We need the lid over a small quadcopter's nose. Under it sit two lamps, and a compass centred on (0, -78) reaches just under its rear edge. Datum: x from the middle, y aft, z from the ground, in mm.

The body behind ends on a line from (±34, -67.7) to (±27, -67.7), forward to (±15.5, -81.1) and straight across. That is at z 37; above it the edge leans away from the lid by 0.6 degrees. Its deck falls from z 54 at y -68 to z 49.4 at y -89, with a crown of radius 260, and the lid carries it on. The nose face below ends on a line rising from z 45.1 at y -72.8 to z 48.7 at y -95; at each side its aft edge drops from z 45.1 at y -72.8 to z 35.9 at y -70.2. At z 37 that face runs through (±28.9, -69.3) and (±16.2, -86.2). It leans forward 13 degrees in the middle and 7 at the corners, and the lid continues it. The lid also fills the strip of flank between the nose face and the body, which leans in 3 degrees, down to z 35.9. Its floor, top at z 37, has holes for 1.4 screws from below at (±8, -83.2). 

Only handling loads. 60,000 a year.

The outside is settled by the surfaces it carries on, so the work is in the inside and the fixing. ABS is enough for handling loads, doesn't disturb the compass, and moulds cheaply at 60,000 a year.

The front overhangs. The mould therefore parts along the brow and, as the flank leans in, down the corner between front and flank to the foot of each side; no slide is needed. The core still has to draw straight down, so the inside can't follow the overhang: above z 45.3 the front wall is at least 1.1 and grows to about 2 at the brow. That may show as a slight sink mark. The roof is 1.35. Below z 45.3 only a leg at each side is left, 1.1 thick; its front edge thins to about 0.4 at the foot, over a width of 1.

Two bosses, 3.0 across at their ends, hang from the roof to the floor at z 37. The screws come from below, so no head shows on top, and each boss stands on the floor, so tightening doesn't pull the roof down. The screws stand within 10 of the compass's middle, and plain steel would disturb it, so they are austenitic stainless: A4, as cold heading can leave A2 slightly magnetic. It is softer than hardened steel, but still forms its thread in ABS. The two screws that hold the nose face to the body stand 11.5 from the compass's middle, and the nose face's designer is asked for the same steel there. The holes are cored 9.9 deep, nine times the 1.1 core pin. That stops about 2.7 short of the roof, and the solid root, 3.2 across, may show as a sink mark on top; a fine spark-eroded texture there makes it less visible, and the body's designer is asked for the same on the deck, so that the two match. A gap of 0.2 is left over the nose face. At the seam with the body it is 0.2 at z 37 where that runs straight across, and 0.13 where it slants, but both edges have 0.6 degrees of draft, so it opens to between 0.4 and 0.5 at the deck.

CAD program (build123d, mm):

```python
"""Nose cap."""

import math
from functools import cache
from build123d import *

FLANK = 1.2
WALL = 1.1
DRAFT = 1.0
SEAM = 0.2
BOSS_D, BOSS_DRAFT = 3.6, 0.6
SCREW = 1.7
SMALL_SCREW = 1.4
HINGE_SCREW = 2.2
PILOT = {SMALL_SCREW: 1.1, SCREW: 1.35, HINGE_SCREW: 1.75}  # cored for thread-forming screws
SPLIT_Z = 37
SHOULDER_Z = 47.4
OVER_Z = 60
NOSE_Y = -86.2
TAIL_Y = 58.4
WAIST = [(24.4, -28), (23.2, 54.5), (17, TAIL_Y)]
BREAST = [(16.2, NOSE_Y), (28.9, -69.3), (30.4, -30.5), (17, -11.2)]
BREAST_LEANS = [-7, 3, 1.5, 1.5, 1.5, 3, -7, -13]  # the nose's three facets overhang
WAIST_LEAN = 1.5
SHOULDER_LEAN = 42.5
BREAST_BEVEL_Z = 51.4
EDGE_R = 2
DECK = [(-96, 47), (-89, 49.4), (-81, 51.6), (-68, 54), (-52, 55.5), (-35, 56.5), (-20, 56.9), (10, 56.5), (31, 55.6), (45, 54.3), (62, 51.9)]
CROWN_R = 260
NOSE_SEAM = [(15.5, -81.1), (27, -67.7), (34, -67.7)]
LAMP_SEAM = [(-70, 35.9), (-72.6, 45.3), (-95, 48.9)]  # y, z
CAP_SCREW_AT = (8, -83.2)  # A4 stainless screws, as the compass is near


def tan(degrees):
    return math.tan(math.radians(degrees))


def both(half):
    """A whole plan from its left half."""
    return [*half, *((-x, y) for x, y in reversed(half))]


def pair(*points):
    """Each point and its twin on the right."""
    return [(side * p[0], *p[1:]) for p in points for side in (1, -1)]


def moved_in(plan, by):
    """An anticlockwise plan with each edge moved inward by its own amount."""
    edges = []
    for a, b, shift in zip(plan, [*plan[1:], plan[0]], by):
        n = Vector(a[1] - b[1], b[0] - a[0]).normalized()
        edges.append((n.X, n.Y, n.X * a[0] + n.Y * a[1] + shift))
    return [((c * e - b * f) / (a * e - b * d), (a * f - c * d) / (a * e - b * d)) for (a, b, c), (d, e, f) in zip([edges[-1], *edges], edges)]


def outline(plan, z, r=0):
    wire = Wire.make_polygon([(x, y, z) for x, y in plan])
    return Face(wire).fillet_2d(r, wire.vertices()).outer_wire() if r else wire


def drafted(plan, z0, z1, lean=DRAFT, r=0, inset=0, past=0):
    """A block on a plan at z0 that narrows toward z1; lean is one angle, or one for each edge. It starts past z0 by past."""
    leans = lean if isinstance(lean, list) else [lean] * len(plan)
    way, wires = math.copysign(1, z1 - z0), []
    for rise in (-past, abs(z1 - z0)):
        by = [inset * math.hypot(1, tan(a)) + rise * tan(a) for a in leans]
        wires.append(outline(moved_in(plan, by), z0 + way * rise, r and max(r - min(by), 0.3)))
    return Solid.make_loft(wires, ruled=True)


def peg(d, z0, z1, x=0, y=0, lean=BOSS_DRAFT):
    """A round boss or core of diameter d at z1 that widens toward z0."""
    base, h = Plane((x, y, z0), z_dir=(0, 0, z1 - z0)), abs(z1 - z0)
    return Solid.make_cone(d / 2 + h * tan(lean), d / 2, h, base) if lean else Solid.make_cylinder(d / 2, h, base)


def across(section, x0, x1):
    """A prism along x on a section of (y, z) points."""
    return Solid.extrude(Face(Wire.make_polygon([(x0, y, z) for y, z in section])), (x1 - x0, 0, 0))


def bevel(a, b, z, lean, inset=0):
    """The plane through the edge a to b of a plan at height z, leaning inward; its normal points out."""
    out = Vector(b[1] - a[1], a[0] - b[0]).normalized()
    normal = (out + Vector(0, 0, tan(lean))).normalized()
    return Plane(Vector(*a, z) - normal * inset, z_dir=normal)


def pilot(screw, z0, z1, x=0, y=0):
    """A screw's cored hole from z0 to z1, with a lead-in."""
    r, way, taper = PILOT[screw] / 2, math.copysign(1, z1 - z0), abs(z1 - z0) * tan(BOSS_DRAFT)
    section = [(0, z0), (r + 0.2, z0), (r + taper / 3, z0 + way * 0.3), (r - taper * 2 / 3, z1), (0, z1)]
    return Pos(x, y) * Solid.revolve(Face(Wire.make_polygon([(out, 0, z) for out, z in section])), 360, Axis.Z)


@cache
def under_deck(inset=0):
    """All that lies under the deck, which is crowned both ways."""
    with BuildPart() as deck:
        with BuildSketch(Plane.YZ):
            with BuildLine():
                top = Spline([(y, z - inset) for y, z in DECK])
                Polyline(top @ 1, (DECK[-1][0], 20), (DECK[0][0], 20), top @ 0)
            make_face()
        revolve(axis=Axis((0, 0, DECK[6][1] - CROWN_R), (0, 1, 0)), revolution_arc=40)
    return deck.part.rotate(Axis((0, 0, DECK[6][1] - CROWN_R), (0, 1, 0)), -20)


@cache
def fuselage(inset=0, past=0):
    """The fuselage above the split: a waist with sloping shoulders and a wide, faceted breast."""
    waist = drafted(both(WAIST), SPLIT_Z, OVER_Z, WAIST_LEAN, inset=inset, past=past)
    breast = drafted(both(BREAST), SPLIT_Z, OVER_Z, BREAST_LEANS, inset=inset, past=past)
    for half, k, z, lean in ((WAIST, 0, SHOULDER_Z, SHOULDER_LEAN), (BREAST, 2, BREAST_BEVEL_Z, 45)):
        plan = moved_in(both(half), [(z - SPLIT_Z) * tan(WAIST_LEAN)] * 2 * len(half))
        for a, b in ((plan[k], plan[k + 1]), (plan[-k - 2], plan[-k - 1])):
            if half is WAIST:
                waist = waist.split(bevel(a, b, z, lean, inset), Keep.BOTTOM)
            else:
                breast = breast.split(bevel(a, b, z, lean, inset), Keep.BOTTOM)
    with BuildPart() as skin:
        add([waist, breast])
        add(under_deck(inset), mode=Mode.INTERSECT)
        brows = [e for e in skin.edges() if e.length > 30 and abs(e.center().X) > 25 and e.center().Z > 50]
        fillet(brows, EDGE_R - inset)
        tail = [e for e in skin.edges() if e.center().Y > WAIST[1][1] - 1.2 and e.center().Z > SPLIT_Z]
        fillet(tail, EDGE_R - 0.4 - inset)
    return skin.part


def nose_zone(gap=0):
    left = [(x, y - gap) for x, y in NOSE_SEAM]
    return drafted(both([(left[-1][0], -100), *reversed(left)]), SPLIT_Z, OVER_Z, -0.6 if gap == 0 else 0.6, past=3)


def lamp_zone(gap=0):
    (y0, z0), (y1, z1), (y2, z2) = LAMP_SEAM
    return across([(y0 - gap, z0 - 3), (y0 - gap, z0), (y1 - gap, z1 - gap), (y2, z2 - gap), (y2, z0 - 3)], -35, 35)


def hanging(d, z, x, y):
    """A boss that hangs from the deck down to z."""
    return peg(d, OVER_Z, z, x, y) & fuselage(WALL / 2, 2)


def cored(screw, z, x, y):
    """The hole in such a boss: up to the deck's inside, or as far as a core pin reaches."""
    inside = max(point.Z for point, _ in fuselage(FLANK, 2).find_intersection_points(Axis((x, y, 0), (0, 0, 1))))
    return pilot(screw, z, min(inside - 0.3, z + 9 * PILOT[screw]), x, y)


with BuildPart() as cap:  # the mould gives its top a fine texture
    add(fuselage(0, WALL))
    fillet([e for e in cap.edges() if e.center().Y < BREAST[1][1] - 1 and e.bounding_box().min.Z > SHOULDER_Z], 0.5)
    add(nose_zone(SEAM), mode=Mode.INTERSECT)
    brow = moved_in(both(BREAST), [(LAMP_SEAM[1][1] - SPLIT_Z) * tan(a) for a in BREAST_LEANS])
    hollow = drafted(brow, LAMP_SEAM[1][1], OVER_Z, [max(a, DRAFT) for a in BREAST_LEANS], inset=WALL, past=12)
    add([hollow & under_deck(WALL + 0.25), lamp_zone()], mode=Mode.SUBTRACT)
    add([hanging(BOSS_D - 0.6, SPLIT_Z, *p) for p in pair(CAP_SCREW_AT)])
    add([cored(SMALL_SCREW, SPLIT_Z, *p) for p in pair(CAP_SCREW_AT)], mode=Mode.SUBTRACT)

result = cap.part
```
